Circuit board of a card that holds one bare SSD in a PCIe slot. Positions are u/v in mm: u up from the finger edge, v from the key's middle, away from the bracket.

- Host: x4 fingers over v -12.15 to 22.15, 1.57 thick, key 1.9. To bar PCI slots, the edge reaches u 7 over v -23.8 to -16.
- Drive chips pass through the board's plane between u 29.4 and 55.8, v -32 and 73, except at the screw corners.
- Soldered pins, 2.7 round: 55.85/-25.6, 29.35/-29.6, 55.85/68.4, 29.35/67.4.
- Socket: legs 0.3 x 1 (along v) at 57.25/-35.8 and 36.55/-35.8; 0.9 pegs at 57.2/-43 and 36.6/-43.
- M2.5 bracket screws: 49.3/-51.8, 9.1/-51.8.
- M3 fan screws: 40 mm squares about 42.4/-8.6 and 42.4/43.4.
- Top edge takes 40 N.
- Four 16 GT/s lanes; 2.1 A.
- 10,000 yearly; height limit 68.9.

The drive's chips need a hole through the board, so the shape follows from a window of 106.5 x 28.2. It narrows to 21 at its ends, which leaves an ear round each soldered pin.

The material is low-loss FR4-class laminate in four layers, for the fast lanes. It is drilled, plated and routed, with R1 in the window's corners. Pin holes are 2.85, a gap of 0.075 a side that solder fills. Leg slots are 0.6 x 1.3.

The body stops 10.8 above the finger edge, but the lower bracket screw sits at 9.1, so one corner runs down to 5.8. Both bracket holes are 2.9, to give the bracket's bends some play.

Above the window a strip 9.6 wide remains, less a 3.5 fan hole. As a simple beam it sees 40 x 106.5 / 4 / 16.6 mm³ = 64 MPa, well under the laminate's 300 or so. The finger edge is bevelled at 20 degrees to enter the slot.

CAD program (FreeCAD, mm):

```python
"""Board: x = 65.8 - u, from the top edge toward the fingers; y = v + 54.8, from the bracket's end; solder side at z = 0."""

import FreeCAD as App
import Part
from FreeCAD import Vector
from math import isclose, radians, tan

BOARD_L, BOARD_W, CARD_H = 135, 55, 65.8
FOOT_X, FOOT_Y = 60, 12  # the corner that takes the lower bracket screw
BLOCK_X, BLOCK_Y = 58.8, (31, 38.8)  # tab that keeps the card out of a PCI slot
ROUTER_R = 1
BOARD_T, KEY_Y, KEY_W, KEY_DEPTH = 1.57, 54.8, 1.9, 8.4
TAB_Y = (KEY_Y - 12.15, KEY_Y + 22.15)
BEVEL, BEVEL_DEPTH = 20, 1.1
DRIVE_X, SEAT_ROWS = 23.2, 26.5
SEAT_X = (DRIVE_X - SEAT_ROWS / 2, DRIVE_X + SEAT_ROWS / 2)
SEATS = [(SEAT_X[0], 29.2), (SEAT_X[1], 25.2), (SEAT_X[0], 123.2), (SEAT_X[1], 122.2)]
EAR_REACH = 3
SEAT_HOLE = 2.85  # plated, and close round the spigot so that solder fills it
WINDOW_X, WINDOW_Y, NECK_W = (9.6, 37.8), (22.2, 128.7), 21
END_HOLE, END_HOLES = 3.1, [(x, 131.8) for x in SEAT_X]
FAN_PITCH, FAN_HOLE, FAN_X, FAN_Y = 40, 3.5, 23.4, (46.2, 98.2)  # two squares of spare holes
FAN_HOLES = [(FAN_X + i * FAN_PITCH / 2, y + j * FAN_PITCH / 2) for y in FAN_Y for i in (-1, 1) for j in (-1, 1)]
HEADER_HOLE, HEADERS = 1, {"J2": [(54.7, 50), (54.7, 47.5)], "J3": [(49.1, 3), (46.6, 3)]}  # left empty; 12 V and ground
SCREW_X, SCREW_Y, SCREW_HOLE = (16.5, 56.7), 3, 2.9  # the holes leave play for the bracket's bends
SCREWS = [(x, SCREW_Y) for x in SCREW_X]
SOCKET_AT = (18.9, WINDOW_Y[0])
WING_X = 10.3
HOLD_X = 10.35
HOLD_Y = -3.2
HOLD_T = 0.3
LEG_W = 1
LEG_PLAY = 0.3
LEG_SLOT = (HOLD_T + LEG_PLAY, LEG_W + LEG_PLAY)  # plated
PEG_X = WING_X
PEG_Y = -10.4
PEG_HOLE = 1
LEGS = [(SOCKET_AT[0] + s * HOLD_X, SOCKET_AT[1] + HOLD_Y) for s in (-1, 1)]
PEGS = [(SOCKET_AT[0] + s * PEG_X, SOCKET_AT[1] + PEG_Y) for s in (-1, 1)]


def prism(points, direction):
    """A closed polygon, extruded."""
    return Part.Face(Part.makePolygon(points + points[:1])).extrude(direction)


def plate(points):
    """A polygon in the board's plane, as thick as the board."""
    return prism([Vector(x, y, 0) for x, y in points], Vector(0, 0, BOARD_T))


def upright_edges(shape):
    return [e for e in shape.Edges if abs(e.Vertexes[0].Z - e.Vertexes[-1].Z) > BOARD_T / 2]


def slot(x, y, length, width, angle=0):
    """A round-ended slot centred on x, y; length is overall."""
    r = width / 2
    h = length / 2 - r
    a, b, c, d = Vector(-h, -r, 0), Vector(h, -r, 0), Vector(h, r, 0), Vector(-h, r, 0)
    wire = Part.Wire([
        Part.LineSegment(a, b).toShape(),
        Part.Arc(b, Vector(h + r, 0, 0), c).toShape(),
        Part.LineSegment(c, d).toShape(),
        Part.Arc(d, Vector(-h - r, 0, 0), a).toShape(),
    ])
    solid = Part.Face(wire).extrude(Vector(0, 0, BOARD_T))
    solid.Placement = App.Placement(Vector(x, y, 0), App.Rotation(Vector(0, 0, 1), angle))
    return solid


def board_blank():
    """The routed edge and the window, without holes."""
    (x0, x1), (y0, y1) = WINDOW_X, WINDOW_Y
    neck0, neck1 = DRIVE_X - NECK_W / 2, DRIVE_X + NECK_W / 2
    near0, near1 = (y + EAR_REACH for _, y in SEATS[:2])
    far0, far1 = (y - EAR_REACH for _, y in SEATS[2:])
    gap = TAB_Y[0] - BLOCK_Y[1]
    window = plate(  # clears the chips under the drive, and leaves an ear for each standoff
        [(neck0, y0), (neck1, y0), (neck1, near1), (x1, near1), (x1, far1), (neck1, far1), (neck1, y1),
         (neck0, y1), (neck0, far0), (x0, far0), (x0, near0), (neck0, near0)])
    window = window.makeFillet(ROUTER_R, upright_edges(window))
    outline = plate(
        [(0, 0), (FOOT_X, 0), (FOOT_X, FOOT_Y), (BOARD_W, FOOT_Y), (BOARD_W, BLOCK_Y[0]),
         (BLOCK_X, BLOCK_Y[0]), (BLOCK_X, TAB_Y[0]), (CARD_H, TAB_Y[0]), (CARD_H, TAB_Y[1]),
         (BOARD_W, TAB_Y[1]), (BOARD_W, BOARD_L), (0, BOARD_L)])
    corners = [e for e in upright_edges(outline)
               if isclose(e.Vertexes[0].X, BOARD_W, abs_tol=1e-5) and e.Vertexes[0].Y < BOARD_L - 1]
    outline = outline.makeFillet(ROUTER_R, corners)
    key = slot(CARD_H, KEY_Y, 2 * KEY_DEPTH, KEY_W)
    notch = slot(CARD_H, TAB_Y[0] - gap / 2, 2 * (CARD_H - BOARD_W), gap)
    return outline.cut(key).cut(notch).cut(window)


board = board_blank()
for places, d in ((SEATS, SEAT_HOLE), (END_HOLES, END_HOLE), (FAN_HOLES, FAN_HOLE), (SCREWS, SCREW_HOLE),
                  (sum(HEADERS.values(), []), HEADER_HOLE), (PEGS, PEG_HOLE)):
    board = board.cut([Part.makeCylinder(d / 2, BOARD_T, Vector(x, y, 0)) for x, y in places])
board = board.cut([slot(x, y, LEG_SLOT[1], LEG_SLOT[0], 90) for x, y in LEGS])

drop = BEVEL_DEPTH * tan(radians(BEVEL))
bevels = [
    prism([Vector(x, 0, z) for x, z in points], Vector(0, BOARD_L, 0))
    for points in (
        [(CARD_H - BEVEL_DEPTH, 0), (CARD_H, 0), (CARD_H, drop)],
        [(CARD_H - BEVEL_DEPTH, BOARD_T), (CARD_H, BOARD_T - drop), (CARD_H, BOARD_T)],
    )
]

result = board.cut(bevels).removeSplitter()
Part.show(result)
```
